This roller follows a cast-epoxy cam and works a small lever in a transformer switch. It turns on a 6 mm shoulder screw with 10 mm between its seat and its head. The cam's inner face is 19 mm high, at a radius of 184.5 mm; the roller's axis runs at 172 mm, and 0.5 mm of play is wanted off the lobes. On each lobe the lever tilts the roller by about 5° while pressing it on with 170 N. It passes at up to 1.4 m/s in oil at 90 °C, and 1,800 are made a year.

The cam is the part to protect: a hard steel roller would wear grooves into epoxy. PEEK is gentler on it, keeps its strength in hot oil and runs on the steel screw without a bush. On the bore the pressure is 170 / (6 x 9.8) = 2.9 MPa, which is low for it.

The diameter follows from the gap: 184.5 - 172 - 0.5 = 12 mm radius. A length of 9.8 mm leaves 0.2 mm of end play on the shoulder.

A plain cylinder tilted by 5° would press with its edge. A straight middle with ends blended to 6 mm would keep the contact off the corner, but the blend is too sharp for the load: 170 N on radii of 12 and 6 mm, with 3.5 GPa for PEEK and about 10 GPa for filled epoxy, gives a peak pressure of about 160 MPa, and PEEK at 90 °C starts to yield under such a contact at about 1.6 x 85 = 136 MPa. So the rim is one crown of 30 mm radius, 24 mm across at the middle and 0.4 mm lower at the ends; only the last 0.2 mm at each end runs out straight. The peak is then about 95 MPa, and at 5° the contact lies 30 x sin 5° = 2.6 mm from the middle, clear of the ends at 4.9 mm. The roller is turned from rod in one setting and parted off.

CAD program (FreeCAD, mm):

```python
"""Cam roller."""

import math

import FreeCAD as App
import Part
from FreeCAD import Vector

ROLLER_D = 24
CROWN_R = 30  # spreads the load when the lever tilts the roller


def outline(points):
    """A polygon; a third number rounds that corner."""
    corners = [Vector(p[0], 0, p[1]) for p in points]
    arcs = []
    ends = []  # where the outline enters and leaves each corner
    for i, p in enumerate(points):
        corner = corners[i]
        if len(p) == 2:
            arcs.append(None)
            ends.append((corner, corner))
            continue
        radius = p[2]
        back = (corners[i - 1] - corner).normalize()
        ahead = (corners[(i + 1) % len(corners)] - corner).normalize()
        half = back.getAngle(ahead) / 2
        length = radius / math.tan(half)
        start = corner + back * length
        end = corner + ahead * length
        middle = corner + (back + ahead).normalize() * (radius / math.sin(half) - radius)
        arcs.append(Part.Arc(start, middle, end).toShape())
        ends.append((start, end))
    edges = []
    for i, arc in enumerate(arcs):
        edges.append(Part.LineSegment(ends[i - 1][1], ends[i][0]).toShape())
        if arc:
            edges.append(arc)
    return Part.Face(Part.Wire(edges))


def turned(points):
    """Revolves a section of (r, z) about the z axis."""
    return outline(points).revolve(Vector(0, 0, 0), Vector(0, 0, 1), 360)


r = ROLLER_D / 2
slope = math.radians(9)  # of the crown where it runs out, 0.2 from each end
peak = r + CROWN_R / math.cos(slope) - CROWN_R  # where the two run-outs would meet
end = peak - 4.9 * math.tan(slope)
result = turned([(3, 0), (end, 0), (peak, 4.9, CROWN_R), (end, 9.8), (3, 9.8)])
Part.show(result)
```
